Cool a 3.5 W plug-in module through a window in the roof of its port. The case must stay below 70 °C in 35 °C air at 2 m/s, from the front or the side.

Sizes in mm: back from the mouth, up from the roof's top face, sideways from the centre.
- Window: 14.2 wide, from 16.5 to a stop at 47.9, through a 0.25 roof.
- The module slides in from the front, its top at -0.55. The part must lift 0.2 to 0.5 and return.
- Roof tabs at 13.35, 1.3 high, limit forward travel.
- A clip presses with 14 N. Its two straps, 2.5 wide, cross at 24.5 and 39.7, undersides at 1.6, with 1 mm inside corners to plates at ±9.595. Two rungs, 1.2 wide at ±1.5, join them.
- Four fixed rods, 2.5 thick, run lengthwise at ±2.025 and ±6.075, centres 4.2 up.
- Height 15 and mass 10 g at most. 200,000 a year.

Air may come from two directions, so I want pins, not fins. An extruded 6063 section gives five fins, and straight saw cuts divide them into 15 rows. That is far cheaper than milling 75 pins, and at about 8 g it meets the mass limit, which copper would not.

The channels are 3.05 mm wide and clear the rods by 0.27 mm a side. The pins rise to 12.7 mm; the 1.6 mm saw cuts are already seven times as deep as wide.

Under the base, a boss 13.9 mm wide reaches 0.9 mm down, so the module lifts it by 0.35 mm. A 30° ramp at its front lets the module in. The boss stops 0.15 mm short of the stop.

The rungs press on the 1.6 mm base. Two grooves, cut down to 0.45 mm, leave the straps free to bend, and let the sink rise about 0.75 mm before it meets the clip's corners. Black anodising finishes it.

CAD program (CadQuery, mm):

```python
"""Heat sink."""

from math import radians, tan
import cadquery as cq

STOP_X = -47.9
WINDOW_X = -16.5
WINDOW_W = 14.2
NEAR, FAR = -1, 1
SINK_FRONT, SINK_REAR, SINK_H, BASE_H = -13.5, -58.1, 12.7, 1.6
FIN_W, EDGE_FIN_W, CHANNEL, CHANNELS, FIN_R = 1, 1.8, 3.05, 4, 0.3
SINK_W = 2 * EDGE_FIN_W + (CHANNELS - 1) * FIN_W + CHANNELS * CHANNEL
ROW_T, ROW_PITCH, ROW_GROUPS = 1.2, 2.8, (4, 5, 6)
GROOVE_W, GROOVE_Z = 2.8, 0.45
ROW_XS = [SINK_FRONT - (sum(ROW_GROUPS[:g]) + i) * ROW_PITCH - g * (GROOVE_W + ROW_T - ROW_PITCH)
          for g, rows in enumerate(ROW_GROUPS) for i in range(rows)]  # front face of each row
GROOVE_XS = [ROW_XS[sum(ROW_GROUPS[:g])] + GROOVE_W / 2 for g in (1, 2)]
NOTCH_XS, NOTCH_W, NOTCH_H = (-27, -34.6), 1.5, 1.2
BOSS_H, BOSS_PLAY, RAMP_H, RAMP_ANGLE, RAMP_PLAY = 0.9, 0.15, 0.65, 30, 0.4
BOSS_FRONT, BOSS_REAR, BOSS_W = WINDOW_X - RAMP_PLAY, STOP_X + BOSS_PLAY, WINDOW_W - 2 * BOSS_PLAY
ROD_PITCH = CHANNEL + FIN_W


def pin_row():
    """One row of five pins on its strip of the base, rear face at x = 0."""
    channels = (
        cq.Workplane("XY", origin=(ROW_T / 2, 0, BASE_H))
        .rarray(1, ROD_PITCH, 1, CHANNELS)
        .rect(2 * ROW_T, CHANNEL)
        .extrude(SINK_H)
    )
    return (
        cq.Workplane("XY")
        .box(ROW_T, SINK_W, SINK_H, centered=(False, True, False))
        .cut(channels)
        .faces(">Z").edges("|X").fillet(FIN_R)
    )


ramp_l = RAMP_H / tan(radians(RAMP_ANGLE))

# base with grooves for the clip
grooves = (
    cq.Workplane("XY", origin=(0, 0, GROOVE_Z))
    .pushPoints([(x, 0) for x in GROOVE_XS])
    .rect(GROOVE_W, 2 * SINK_W)
    .extrude(BASE_H)
)
sink = (
    cq.Workplane("XY", origin=(SINK_REAR, 0, 0))
    .box(SINK_FRONT - SINK_REAR, SINK_W, BASE_H, centered=(False, True, False))
    .cut(grooves)
)

# rows of pins
row = pin_row()
for x in ROW_XS:
    sink = sink.union(row.translate((x - ROW_T, 0, 0)))

# boss with its ramp
boss = (
    cq.Workplane("XZ")
    .polyline([
        (BOSS_REAR, 0),
        (BOSS_REAR, -BOSS_H),
        (BOSS_FRONT - ramp_l, -BOSS_H),
        (BOSS_FRONT, RAMP_H - BOSS_H),
        (BOSS_FRONT, 0),
    ])
    .close()
    .extrude(BOSS_W / 2, both=True)
)
sink = sink.union(boss)

notches = (
    cq.Workplane("XY")
    .pushPoints([(x, s * SINK_W / 2) for x in NOTCH_XS for s in (NEAR, FAR)])
    .circle(NOTCH_W / 2)
    .extrude(NOTCH_H)
)
result = sink.cut(notches)
```
